- Carries a robot's upper arm between two turret cheeks and turns with it, slowly, through 161°.
- Datum: the arm's middle plane, x to the right.
- Bronze bushes of 16 mm bore lie at x = ±92 to ±98.5.
- Arm plates with 16 mm holes lie at x = ±79 to ±82. Free pulleys on 16 mm bushes run between them.
- A pulley fixed to the left plate grips the shaft with an M4 set screw at x = -43.
- A switch cam, 8 mm thick, sits outside the left bush from x = -98.6 and is locked by an M4 set screw. It also sets the end play. Its screw and the pulley's point the same way.
- The right end must be held against its bush.
- Peak belt pulls, taken in one direction, which also covers the lighter wrist belts: 1,260 N at x = -62, 670 N at x = 47, 1,260 N at x = 65.
- Dry room, no seals. 100 a year.

Every neighbour has a 16 mm bore, so the shaft is one diameter, ground to 15.96 mm, and can be pushed through the whole stack from one end. Bright stainless bar needs no coating, which would spoil the running fit.

The greatest bending is at x = 47, where the three pulls add 24 + 28 + 11 = 63 N m. The section modulus is 399 mm³, so the stress is 158 MPa. That is below the 190 MPa at which even annealed bar yields.

The only groove is at x = 98.6, outside the right bush, where the shaft hardly bends. It takes a clip on a 12 mm neck. The left end needs none, because the cam holds it.

Two flats 0.6 mm deep take the set screws, so that a burr can't jam a bore when the shaft is drawn out. The one for the pulley is 10 mm long and allows for the stack's tolerance. Overall length is 209.2 mm.

The model, in FreeCAD:

```python
"""Shoulder shaft. Z here is the brief's x, with z = 0 in the arm's middle plane."""

import FreeCAD as App
import Part
from FreeCAD import Vector

RUN = 0.04
END_PLAY = 0.1
EDGE = 0.5  # lead-in chamfer
CLIPS = {6: (12, 0.7), 7: (14, 0.9), 8: (16, 1), 12: (23, 1.3)}  # DIN 6799, groove: outside, thickness
FLAT = 0.6  # depth of a set screw's flat
CHEEK_X = 95
CHEEK_T = 3
CHEEK_OUT = CHEEK_X + CHEEK_T
SHOULDER_D = 16
SHOULDER_CAM_T = 8


def flat(radius, z0, z1, depth=FLAT):
    return Part.makeBox(depth + 1, 2 * radius, z1 - z0, Vector(radius - depth, -radius, z0))


def clip_groove(shaft, groove, z):
    width = CLIPS[groove][1] + 0.05
    outside = Part.makeCylinder(shaft, width, Vector(0, 0, z))
    return outside.cut(Part.makeCylinder(groove / 2, width, Vector(0, 0, z)))


SHOULDER_BUSH_END = CHEEK_OUT + 0.5
SHOULDER_CLIP_X = SHOULDER_BUSH_END + END_PLAY
SHOULDER_SCREW_X = -43

low = -SHOULDER_CLIP_X - SHOULDER_CAM_T
shaft = Part.makeCylinder((SHOULDER_D - RUN) / 2, SHOULDER_CLIP_X + 4 - low, Vector(0, 0, low))
shaft = shaft.makeChamfer(EDGE, [e for e in shaft.Edges if isinstance(e.Curve, Part.Circle)])
shaft = shaft.cut(clip_groove(SHOULDER_D, 12, SHOULDER_CLIP_X))
shaft = shaft.cut(flat(SHOULDER_D / 2, low, low + SHOULDER_CAM_T - 1))
shaft = shaft.cut(flat(SHOULDER_D / 2, SHOULDER_SCREW_X - 5, SHOULDER_SCREW_X + 5))

result = shaft.removeSplitter()
Part.show(result)
```
